- Keeps rain out of the gap where a hot exhaust pipe passes through a roof.
- The pipe is upright, 323.9 mm outside, mild steel. It grows with heat and moves a few millimetres with the sprung engine below.
- Round it stands a fixed sleeve of 460 mm outside diameter, open at the top. Datum: the sleeve's upper rim.
- The part goes with the pipe and must not rest on the sleeve.
- In transit it should keep the pipe from leaning far.
- Room: a square upstand, 575 mm inside, surrounds both.
- 60 a year; no money for press tools.

A shallow hat on the pipe, with its brim turned down outside the sleeve, sheds the rain without touching anything. It is round and thin, and at 60 a year spinning over a simple former is cheaper than a press tool. DC01 sheet, 1.5 mm, spins easily and welds to the steel pipe.

The bore is 324.05 mm, a close fit for a weld all round. The flat top sits 12 mm above the sleeve's rim, which leaves the pipe its vertical movement. The skirt is 35 mm deep inside, so it still laps the sleeve by 23 mm.

Inside, the skirt measures 468 mm, 4 mm clear of the sleeve all round. That is more than the pipe's heat growth, yet close enough to stop it leaning in transit. The corner has a 5 mm inside radius for the spinning roller.

The part in build123d (millimetres):

```python
"""Storm collar. Welded round the riser; its skirt laps the thimble, sheds the rain outside it and keeps the riser upright in transit.

Drawn upside down: z points down from the underside of the flat top, and the rim of the sleeve (the thimble) lies at z = 12.
"""

from math import dist
from build123d import *

WELD_PLAY = 0.15  # on the diameter, round a pipe that is welded in
PIPE_12 = (323.9, 4)
THIMBLE_D = 460
STORM_COLLAR = (THIMBLE_D + 8, 35)
COLLAR_T = 1.5
COLLAR_R = 5


def face_of(outline):
    """A face from corners (u, v) or (u, v, radius)."""
    points = [p[:2] for p in outline]
    clockwise = sum(a[0] * b[1] - b[0] * a[1] for a, b in zip(points, points[1:] + points[:1])) < 0
    with BuildSketch() as sketch:
        Polygon(*(points[::-1] if clockwise else points), align=None)
        for r in {p[2] for p in outline if len(p) > 2 and p[2]}:
            fillet([v for v in sketch.vertices() if any(p[2:] == (r,) and dist(p[:2], (v.X, v.Y)) < 1e-4 for p in outline)], r)
    return sketch.face()


def turned(axis, profile, mode=Mode.ADD):
    """Revolves corners (place along the axis, radius)."""
    plane, about = {"X": (Plane.XY, Axis.X), "Y": (Plane.YZ, Axis.Y), "Z": (Plane.ZX, Axis.Z)}[axis]
    face = face_of(profile)
    with BuildSketch(plane) as sketch:
        add(face)
    revolve(sketch.sketch, about, mode=mode)


r, depth, bore = STORM_COLLAR[0] / 2, STORM_COLLAR[1], (PIPE_12[0] + WELD_PLAY) / 2
with BuildPart() as collar:
    turned("Z", [(0, bore), (0, r, COLLAR_R), (depth, r), (depth, r + COLLAR_T), (-COLLAR_T, r + COLLAR_T, COLLAR_R + COLLAR_T), (-COLLAR_T, bore)])

result = collar.part
```
